This is the open body of a wafer spin rinse dryer's rotor, 60 a year: it holds two carriers, 410 mm long together and 5 kg, in a 228 mm bore with two opposite keyways, 90 mm wide and 256 mm across their floors, while spray passes through it. From its seat as datum, the steel hub behind has a 150 mm flange, four radial keys 8 × 32 mm, centred 54 mm out and 3 mm proud, and eight M8 screws on a 120 mm circle, threaded 0.75 to 13.75 mm in front of the seat and pulling 1,000 N each; a 151.7 mm cover reaches 26 mm behind it, its O-ring needing a 152 mm bore. Driven with 6 N m, it turns at 500 rpm at 80 °C and 1,200 rpm cold in dilute acids and ammonia, within 340 mm diameter; no metal may face the carriers.

Dilute acids rule out bare metal, and PTFE has about a quarter of PVDF's stiffness, so the cage is PVDF. At 60 a year it is turned and milled from one billet, which leaves no joints to trap liquid.

Eight openings in each of two rows leave eight ribs. An 18 mm middle ring halves their span against bowing. Two windows in each row lie over the keyways and are wider than them, so 3 mm lead-ins bring the carriers' lugs back into the middle ring and back plate. Window corners have the cutter's 7 mm radius.

The hub sits in a blind socket, 152 mm across and 26 mm deep, with 24 mm of plastic in front of it. M8 threads would be weak in PVDF, so the holes are tapped M14 × 1.5 for steel inserts; they end 4.5 mm short of the bore. The key slots are 7.92 mm wide, tight on the keys, and 35 mm long, so the warm cage slides outward and stays centred.

The part in CadQuery (millimetres):

```python
"""Cage. z = 0 is its mouth, and z rises towards the hub, whose seat is at z = 452."""

import math
import cadquery as cq

CAGE_D, CAGE_H, RIM_R = 305, 470, 2
BORE_D, BORE_DEPTH, MOUTH_LEAD = 228, 428, 3
WINDOW_ROWS = ((17, 210), (228, 423))
WINDOW_R = 7  # the windows' inner edges are drawn sharp and broken by hand
WINDOW_BLEND = 3
WIDE_SPAN = 51  # between the radial flanks of the two windows over the keyways
SLANT_W, SLANT_ANGLE, SLANT_OFFSET = 68, 50, 22  # four windows with parallel flanks
TROUGH_R, TROUGH_FLOOR = 60, 116  # two troughs, each open to the bore by a drain slit
SLIT_W, SLIT_R = 15, 3.5
KEYWAY_W, KEYWAY_SPAN, KEYWAY_R = 90, 256, 3.5
BOSS_D, BOSS_H = 166, 8
SOCKET_D, SOCKET_DEPTH = 152, 26  # blind, so that no steel faces the wafers
INSERT_TAP, INSERT_DRILL = 17.2, 19.5  # flat-bottomed; depths under the socket's floor
SLOT_W, SLOT_L, SLOT_DEPTH = 7.92, 35, 3.3  # tight on four radial keys, which centre and drive the cage as it grows with heat
SCREWS = 8
SCREW_CIRCLE = 120
KEYS, KEY_CIRCLE = 4, 108
BREAK = 0.3
SEAL_LEAD, SEAL_LEAD_H = 1.5, 3
THREAD_PITCH = 1.5
INSERT_D = 14
BOSS_TOP = CAGE_H + BOSS_H
HUB_Z = BOSS_TOP - SOCKET_DEPTH


def polar(radius, angle):
    return radius * math.cos(math.radians(angle)), radius * math.sin(math.radians(angle))


def windows(z0, z1):
    """The eight openings between the ribs in one row; each runs out past the rim."""
    inner, outer = BORE_D / 2 - 4 * WINDOW_R, CAGE_D / 2 + 4 * WINDOW_R
    a, b = 90 - WIDE_SPAN / 2, 90 + WIDE_SPAN / 2
    height = z1 - z0
    wide = (
        cq.Workplane("XY", origin=(0, 0, z0))
        .polyline([polar(inner, a), polar(outer, a), polar(outer, b), polar(inner, b)])
        .close()
        .extrude(height)
    )
    slant = (
        cq.Workplane("XY", origin=(0, 0, z0))
        .transformed(rotate=(0, 0, SLANT_ANGLE))
        .center((inner + outer) / 2, -SLANT_OFFSET)
        .rect(outer - inner, SLANT_W)
        .extrude(height)
    )
    trough = (
        cq.Workplane("XY", origin=(TROUGH_FLOOR + TROUGH_R, 0, z0))
        .circle(TROUGH_R)
        .extrude(height)
    )
    half = [
        room.faces("|Z").edges().fillet(WINDOW_R)
        for room in (wide, trough, slant, slant.mirror("XZ"))
    ]
    return [room.rotate((0, 0, 0), (0, 0, 1), turn) for room in half for turn in (0, 180)]


def keyway_lead(z):
    """Lead-in where the carriers' lugs leave a window and enter the keyways again"""
    return (
        cq.Workplane("XY", origin=(0, 0, z - WINDOW_R))
        .rect(KEYWAY_W + 2 * MOUTH_LEAD, KEYWAY_SPAN + 2 * MOUTH_LEAD)
        .extrude(WINDOW_R + MOUTH_LEAD)
        .edges("|Z")
        .fillet(KEYWAY_R + MOUTH_LEAD)
        .faces(">Z")
        .edges()
        .chamfer(MOUTH_LEAD)
    )


cage = cq.Workplane("XY").circle(CAGE_D / 2).extrude(CAGE_H).faces("|Z").edges().fillet(RIM_R)

# Carrier bore, with two keyways that drive the clamshells by their lugs
keyways = (
    cq.Workplane("XY")
    .rect(KEYWAY_W, KEYWAY_SPAN)
    .extrude(BORE_DEPTH)
    .edges("|Z")
    .fillet(KEYWAY_R)
)
cage = cage.cut(cq.Workplane("XY").circle(BORE_D / 2).extrude(BORE_DEPTH).union(keyways))
mouth = cage.faces("<Z").val().innerWires()[0]
cage = cage.newObject(mouth.Edges()).chamfer(MOUTH_LEAD)

# Windows, a drain slit in each trough, and a blend round each window's rim
for z0, z1 in WINDOW_ROWS:
    for room in windows(z0, z1):
        cage = cage.cut(room)
for z0, z1 in WINDOW_ROWS:
    slit = cq.Workplane("XY").box(CAGE_D, SLIT_W, z1 - z0).edges("|X").fillet(SLIT_R)
    cage = cage.cut(slit.translate((0, 0, (z0 + z1) / 2)))
skin = max(cage.faces().vals(), key=lambda face: face.Area())
rims = [
    edge
    for edge in skin.Edges()
    if any(z0 - 1 < edge.Center().z < z1 + 1 for z0, z1 in WINDOW_ROWS)
]
cage = cage.newObject(rims).fillet(WINDOW_BLEND)
for _, z1 in WINDOW_ROWS:
    cage = cage.cut(keyway_lead(z1))

# Boss, with the hub's socket, the inserts' tapped holes and the keys' slots
cage = cage.union(cq.Workplane("XY", origin=(0, 0, CAGE_H)).circle(BOSS_D / 2).extrude(BOSS_H))
cage = cage.faces(">Z").edges().chamfer(BREAK)
cage = cage.cut(
    cq.Workplane("XY", origin=(0, 0, HUB_Z)).circle(SOCKET_D / 2).extrude(SOCKET_DEPTH)
)
seal_lead = cq.Solid.makeCone(
    SOCKET_D / 2, SOCKET_D / 2 + SEAL_LEAD, SEAL_LEAD_H, cq.Vector(0, 0, BOSS_TOP - SEAL_LEAD_H)
)
cage = cage.cut(cq.Workplane(obj=seal_lead))
hub = cq.Workplane("XY", origin=(0, 0, HUB_Z))
cage = (
    cage.copyWorkplane(hub)
    .polarArray(SCREW_CIRCLE / 2, 180 / SCREWS, 360, SCREWS)
    .cboreHole(INSERT_D - THREAD_PITCH, INSERT_D, INSERT_TAP, INSERT_DRILL)
)
cage = (
    cage.copyWorkplane(hub)
    .polarArray(KEY_CIRCLE / 2, 0, 360, KEYS)
    .slot2D(SLOT_L, SLOT_W)
    .cutBlind(-SLOT_DEPTH)
)

result = cage
```
